- This is the rear half of a robot's neck collar. It goes on from behind, together with the back shell, when the neck already stands. 5 a year.
- Datum: robot's middle at table height; y rearward, z up.
- Back shell: centre line at y = 116 for z = 238, 94 at 288, 36 at 326; half widths 181, 152 and 96 mm.
- Sockets in the shell, 9.6 mm bore and open to the rear, have their floors at (±40, 80, 290). M3 screws come from inside.
- The front half ends at y = 0, with its top edge at z = 357.
- Neck, about x = 0, y = 20: flange of 62.5 mm radius with screw heads up to z = 323; tube of 51 mm radius above.
- The back of the head sweeps down to z = 349 at 55 mm radius, 354 at 68 and 359 at 77.

A closed ring could never pass the standing neck from behind, so the way in decides the shape. The floor's opening has a 52.5 mm radius at the rear and runs on forward, 105 mm wide, to the joint at y = 0. The piece slides on from behind, and the floor still laps the flange by 10 mm at the back.

The band meets the front half at z = 357 and falls to 346 at the nape, where the head leans back over it. It is a hollow section with 3 mm walls, but 5 mm or more toward the neck above the floor, and its underside follows the back shell with 0.3 mm of room.

PA12 powder printing suits this open, undercut form at five a year. Paint in gloss follows. Two 8.6 mm spigots with M3 inserts drop into the shell's sockets and keep the screws out of sight.

The part in build123d (millimetres):

```python
"""Nape collar."""

import math
from functools import cache
from itertools import accumulate, pairwise
from build123d import *

NECK_Y = 20  # the pan axis stands this far behind the shoulder seam
WALL = 3
PLAY = 0.3  # room round a printed seat
CHEST_ROWS = [
    (140, 192, -98, 0, 118, 2.2), (165, 192, -98, 0, 119, 2.2), (185, 191, -101, 0, 120, 2.2), (210, 188, -107, 0, 120, 2.2),
    (238, 181, -109, 0, 116, 2.2), (264, 169, -102, 0, 108, 2.2), (288, 152, -88, 0, 94, 2.2), (307, 133, -69, 0, 76, 2.2),
    (319, 115, -48, 0, 56, 2.2), (326, 96, -26, 0, 36, 2.2),
]
COLLAR_ROWS = [
    ((0, -124, 241), (0, -106, 200), 90, 17), ((16, -124, 245), (34, -105, 201), 90, 17), ((29, -122, 255), (64, -104, 212), 88, 16),
    ((39, -119, 268), (79, -101, 236), 82, 15), ((47, -113, 287), (85, -92, 264), 72, 15), ((53, -103, 306), (88, -79, 287), 60, 15),
    ((57, -90, 327), (92, -62, 304), 48, 17), ((59, -68, 347), (96, -42, 316), 32, 19), ((64, -35, 357), (98, -20, 323), 14, 21),
    ((76, 5, 357), (99, 5, 324), 0, 19), ((71, 51, 352), (87, 56, 311), -16, 17), ((40, 81, 348), (60, 94, 276), -34, 26),
    ((0, 91, 346), (0, 106, 266), -40, 28),
]
COLLAR_SEAM_ROW, COLLAR_BEAD = 9, (1.5, 4)  # a bead runs along the foot: how far it stands out, and its height
WELL_R, WELL_FLOOR_Z = 80, 329  # floor round the neck
NECK_FOOT_R = 51
INSERT_DEEP = 7.5
BOSS_D = 9
NAPE_SPOTS = [(s * 40, 80, 290) for s in (1, -1)]
CHEST_TOP = CHEST_ROWS[-1][0]
NECK_ROOM_R = 65
NECK_ROOM_Z = 309
UP = (0, 0, 1)
DOWN = (0, 0, -1)
FORE = (0, -1, 0)
ALL = (-400, 400)
CUT = Mode.SUBTRACT
KEEP = Mode.INTERSECT


def facing(way, points):
    """Places whose z axes point that way: a screw's head, or an insert's mouth."""
    return [Plane(point, z_dir=way).location for point in points]


NAPE_SEATS = facing(FORE, NAPE_SPOTS)


def oval(z, half, front, mid, back, n, count=28):
    """Points round one row, from the back by way of +x."""
    points = []
    for k in range(count):
        s, c = math.sin(math.pi * (2 * k + 1) / count), math.cos(math.pi * (2 * k + 1) / count)
        r = (abs(s) ** n + abs(c) ** n) ** (-1 / n)
        points.append(Vector(half * r * s, mid + r * c * (back - mid if c > 0 else mid - front), z))
    return points


def even(rings, count):
    """Rings at even steps, on smooth curves through the given ones."""
    steps = [sum((q - p).length for p, q in zip(a, b)) / len(a) for a, b in pairwise(rings)]
    rates = [[(q - p) / h for p, q in zip(a, b)] for (a, b), h in zip(pairwise(rings), steps)]
    slopes = [rates[0], *([(p * g + q * h) / (g + h) for p, q in zip(a, b)] for (a, b), (h, g) in zip(pairwise(rates), pairwise(steps))), rates[-1]]
    out = []
    for i in range(count):
        s, k = i * sum(steps) / (count - 1), 0
        while k < len(steps) - 1 and s > steps[k]:
            s, k = s - steps[k], k + 1
        t, h = s / steps[k], steps[k]
        out.append([a * ((1 + 2 * t) * (1 - t) ** 2) + p * (t * (1 - t) ** 2 * h) + b * (t * t * (3 - 2 * t)) + q * (t * t * (t - 1) * h)
                    for a, b, p, q in zip(rings[k], rings[k + 1], slopes[k], slopes[k + 1])])
    return out


def lofted(rings, inset=0, count=16):
    """A smooth solid through rings of points; inset moves its skin inward."""
    rings, skin = even(rings, count), []
    for k, ring in enumerate(rings):
        below, above = rings[max(k - 1, 0)], rings[min(k + 1, count - 1)]
        ring = [p - (above[i] - below[i]).cross(ring[(i + 1) % len(ring)] - ring[i - 1]).normalized() * inset for i, p in enumerate(ring)]
        if k in (0, count - 1):
            ring = [Vector(p.X, p.Y, sum(q.Z for q in ring) / len(ring)) for p in ring]
        skin.append(ring)
    middle = rings[count // 2]
    run = [0, *accumulate((b - a).length for a, b in pairwise([*middle, middle[0]]))]
    return Solid.make_loft([Wire([Edge.make_spline(ring, periodic=True, parameters=[s / run[-1] for s in run])]) for ring in skin])


@cache
def chest_body(inset=0):
    return lofted([oval(*row) for row in CHEST_ROWS], inset)


def collar_section(edge, foot, lean, height, side, inset):
    """A cut across the band: an upright inner wall, and a back that rolls over to the bead at its foot."""
    edge, foot = (Vector(side * x, y, z) for x, y, z in (edge, foot))
    up = Vector(0, -math.sin(math.radians(lean)), math.cos(math.radians(lean)))
    across = (edge - foot - up * (edge - foot).dot(up)).normalized()
    corner = foot + up * height
    slope = (edge - corner).normalized()
    sunk = up * (inset / slope.dot(across))
    edge, corner = edge - slope * (2.5 * inset) - sunk, corner + slope * inset - sunk
    root, heel, lip = foot - up * (8 + inset) + across * inset, edge - up * 52, edge - slope * 2
    out, top = across * -COLLAR_BEAD[0], foot + up * COLLAR_BEAD[1]
    bead = [] if inset else [Edge.make_bezier(root + out, top + out, top + out * 1.3, top)]
    return Wire([*bead, Edge.make_bezier(top if bead else root, corner, corner, corner, (corner + lip) / 2 + up * 3, lip), Edge.make_bezier(lip, edge, edge - up * 2),
                 Edge.make_line(edge - up * 2, heel), Edge.make_line(heel, root + out if bead else root)])


@cache
def collar_band(front, inset=0):
    """The front or the back of the band, which runs one row past the shoulder seam."""
    rows = COLLAR_ROWS[:COLLAR_SEAM_ROW + 2] if front else COLLAR_ROWS[:COLLAR_SEAM_ROW - 2:-1]
    return Solid.make_loft([collar_section(*row, -1, inset) for row in rows[:0:-1]] + [collar_section(*row, 1, inset) for row in rows])


def block(x, y, z):
    """A box between three pairs of limits."""
    return Solid.make_box(*(max(v) - min(v) for v in (x, y, z)), Plane((min(x), min(y), min(z))))


def rod(at, way, d, length):
    """A cylinder that starts at a point."""
    return Solid.make_cylinder(d / 2, length, Plane(at, z_dir=way))


def rods(places, d, depth, over=0):
    """At each place, a cylinder that goes in by depth and stands out by over."""
    return [place * rod((0, 0, over), DOWN, d, depth + over) for place in places]


def insert_holes(places, size=3):
    return rods(places, size + 1, INSERT_DEEP)


def neck_room(front):
    """What the turning neck needs: its flange below the collar's floor, its tube above."""
    rooms = []
    for radius, top in ((NECK_ROOM_R, CHEST_TOP + 1), (NECK_FOOT_R + 1.5, WELL_FLOOR_Z + 40)):
        with BuildPart() as room:
            with BuildSketch(Plane.XY.offset(NECK_ROOM_Z)):
                with Locations((0, NECK_Y)):
                    Circle(radius)
                if not front:  # open toward the seam, so that the rear shells slide on
                    Rectangle(2 * radius, 2 * NECK_Y)
            extrude(amount=top - NECK_ROOM_Z)
        rooms.append(room.part)
    return rooms


front = False
seats = NAPE_SEATS
steps = ()

with BuildPart() as hollow:
    add(collar_band(front, WALL))
    add([*rods(seats, BOSS_D, 60), rod((0, NECK_Y, CHEST_TOP - 14), UP, 2 * (NECK_ROOM_R + WALL), 40)], mode=CUT)
half = block(ALL, (0, ALL[0] if front else ALL[1]), ALL)
with BuildPart() as middle:
    add([*steps, rod((0, NECK_Y, CHEST_TOP - 14), UP, 2 * WELL_R, WELL_FLOOR_Z - CHEST_TOP + 14)])
    add(half, mode=KEEP)
with BuildPart() as collar:
    add(collar_band(front))
    add(half, mode=KEEP)
    add(middle.part)
    add(chest_body(-PLAY), mode=CUT)
    add(hollow.part, mode=CUT)
    add(rods(seats, BOSS_D - 0.4, 16))
    add(neck_room(front), mode=CUT)
    add(insert_holes(seats), mode=CUT)

result = collar.part
```
